Under our aeroplane hang two decorative bodies, hollow shells of 1 mm steel. Each shell is made of a left and a right half, and ends at the front in a flat disc of 14 mm diameter, with the seam between the halves running across it.

Please give that blunt end a pointed finish, standing 10 to 20 mm ahead of the disc and centred on it. It should also tie the two halves together at the nose. Air at 100 m/s presses on it with about 6 kPa, which is under 1 N, so looks and a lasting joint matter more than strength. The whole body is painted black after assembly. Needed: 3,000 a year.

With no load to speak of, this is the simplest solid that looks right and welds well. It is 13 mm in diameter, so a 0.5 mm ledge of the 14 mm disc remains all round for the weld bead. The bead crosses the seam twice and ties the halves together.

The first 8 mm are cylindrical, which keeps the heat of the weld away from the shaped end. Then it tapers to 6 mm diameter at 14 mm. A flat end of that size won't stab anyone who walks into it, and it can be parted off cleanly.

Mild steel matches the shell for welding. The piece is turned from bar in one chucking and needs no second operation, as the back is simply flat.

The part in build123d (millimetres):

```python
"""Ornament tip."""

import math
from build123d import *

Z = Vector(0, 0, 1)


def bends(corners, inset, closed):
    """For each corner (u, v, radius) of a line moved to its left by inset: its point, or three points of its arc."""
    points, out = [Vector(*corner[:2]) for corner in corners], []
    for k, (point, corner) in enumerate(zip(points, corners)):
        before, after = point - points[k - 1], points[(k + 1) % len(points)] - point
        before = (before if closed or k > 0 else after).normalized()
        after = (after if closed or k < len(points) - 1 else before).normalized()
        half = math.atan2(before.cross(after).Z, before.dot(after)) / 2
        left, way = Z.cross(before + after).normalized(), math.copysign(1, half)
        point = point + left * inset / math.cos(half)
        if len(corner) > 2 and corner[2]:
            radius = corner[2] - way * inset
            reach = radius * math.tan(abs(half))
            out.append([point - before * reach, point + left * way * radius * (1 / math.cos(half) - 1), point + after * reach])
        else:
            out.append([point])
    return out


def face_of(corners):
    edges = []
    for corner, following in zip(corners, corners[1:] + corners[:1]):
        if len(corner) == 3:
            edges.append(Edge.make_three_point_arc(*corner))
        edges.append(Edge.make_line(corner[-1], following[0]))
    face = Face(Wire(edges))
    return face if face.normal_at().Z > 0 else -face


def outline(corners, inset=0, closed=True):
    """A polygon with rounded corners; an inset shrinks it if they run anticlockwise."""
    return face_of(bends(corners, inset, closed))


def turned(profile, axis=Axis.Z):
    """A solid of revolution from corners (radius, place along the axis)."""
    return Solid.revolve((Plane.XZ if axis == Axis.Z else Plane.XY) * outline(profile), 360, axis)


ORNAMENT_TIP = [(0, 0), (6.5, 0), (6.5, 8), (3, 14), (0, 14)]

with BuildPart() as tip:
    add(turned(ORNAMENT_TIP))

result = tip.part
```
